A horizontal water chamber is emptied through a ball valve at its lowest point. You are to design the piece that joins the two.

The chamber wall is 3 mm thick, 130 mm outside diameter, with a 14 mm hole at the bottom. The piece is welded there, and must not stand up inside, or water would stay behind. The valve has a female Rp3/8 socket, 12 mm deep, and a 7 mm bore. Once tight, its lever has to face the front, wherever the thread happens to start. The valve is fitted after the welding and polishing, and may be replaced later. Drinking water, 6 bar in service and 7.5 in the test. One per unit, 300 a year.

A taper thread answers the lever's position: R3/8 seals on its flanks with thread sealant, so the valve can stop at the angle wanted. A parallel thread with a face seal would stop wherever the shoulder met.

The boss is turned from 304 bar. A 13.2 mm spigot, 3 mm long, enters the wall's hole and ends level with the bore at its lowest point. The 18 mm body is 17 mm long, and with a 3 mm relief it puts the start of the thread 20 mm from the weld, clear of heat and spatter.

That outside weld is not enough by itself: the spigot has 0.4 mm of play all round in the 14 mm hole, and this gap would hold water after every draining. So the spigot's end is also welded to the wall from inside, all round, while the chamber's end is still open, and the bead is ground flush with the bore. This shuts the water out of the gap and leaves nothing standing up inside.

The thread is 10 mm long, with a 1 mm chamfer at the tip. The bore is 7 mm, the same as the valve's. Outside the chamber the thinnest wall is 3.75 mm, at the relief.

The part in CadQuery (millimetres):

```python
"""Drain boss, drawn upside down: z = 0 is the chamber's outside at its lowest point, and +z leads down to the valve."""

import cadquery as cq

SHELL_WALL = 3
DRAIN_HOLE, DRAIN_BORE = 14, 7
BOSS_D, BOSS_L, BOSS_SPIGOT = 18, 17, DRAIN_HOLE - 0.8  # body welded outside, spigot's end inside and ground flush
PIPE_D = 16.66
PIPE_L = 10
BOSS_RELIEF_D = 14.5
RELIEF_W = 3
BOSS_END = BOSS_L + RELIEF_W + PIPE_L
THREAD_EDGE = 1
outline = [(DRAIN_BORE, -SHELL_WALL), (BOSS_SPIGOT, -SHELL_WALL), (BOSS_SPIGOT, 0), (BOSS_D, 0), (BOSS_D, BOSS_L),
           (BOSS_RELIEF_D, BOSS_L), (BOSS_RELIEF_D, BOSS_L + RELIEF_W), (PIPE_D, BOSS_L + RELIEF_W),
           (PIPE_D, BOSS_END - THREAD_EDGE), (PIPE_D - 2 * THREAD_EDGE, BOSS_END), (DRAIN_BORE, BOSS_END)]

result = (
    cq.Workplane("XZ")
    .polyline([(d / 2, z) for d, z in outline])
    .close()
    .revolve(360, (0, 0, 0), (0, 1, 0))
)
```
